Small cartridges, 6 mm across and 8 mm long, sit in the high-pressure path of a solvent pump: four check valves and one filter. Each needs a seal at both ends, so 15,000 seals a year.

A seal lies between the cartridge's flat end and the flat floor of a 6.1 mm round recess. A screwed body clamps the whole stack; when tight, about 0.45 mm is left for each seal. The liquid passes through the middle. The widest opening in a check valve's end is a slot, 2.6 x 0.6 mm.

The pressure is up to 400 bar and on the valves it rises and falls with every stroke, up to 40 times a minute. Liquids are water, methanol and acetonitrile, and nothing may dissolve into them. Seals are replaced when a cartridge is changed.

At 400 bar and in acetonitrile the seal must be firm, yet softer than the steel on both sides. PEEK is both, and the solvents do not attack it. A flat ring is enough, so it is laser cut from 0.5 mm sheet.

Clamping takes it from 0.5 to 0.45 mm, a tenth of its thickness, which presses it into the fine marks of both faces. With an outer diameter of 6 mm it drops into the 6.1 mm recess; once pressed it spreads towards the wall, which stops it from creeping further out.

The 2.8 mm bore starts clear of the cartridge's 2.6 mm slot. It leaves a ring 1.6 mm wide with 22 mm² of area. To keep 40 N/mm² on that ring while the liquid pushes on the bore, the body must clamp with at least 28.3 mm² x 40 N/mm² = 1.1 kN. Pressing the ring to 0.45 mm takes more: PEEK yields only at about 120 N/mm², so the body must be tightened to at least 22 mm² x 120 N/mm² = 2.6 kN, which covers both.

Both faces are alike, so it cannot be fitted the wrong way round.

CAD program (OpenSCAD, mm):

```openscad
// Valve seal.

$fn = 96;

VALVE_SEAL_T = 0.5;

d = 6;
bore = 2.8;
length = VALVE_SEAL_T;
eps = 0.01;

difference() {
    cylinder(d = d, h = length);
    translate([0, 0, -eps])
        cylinder(d = bore, h = length + 2 * eps);
}
```
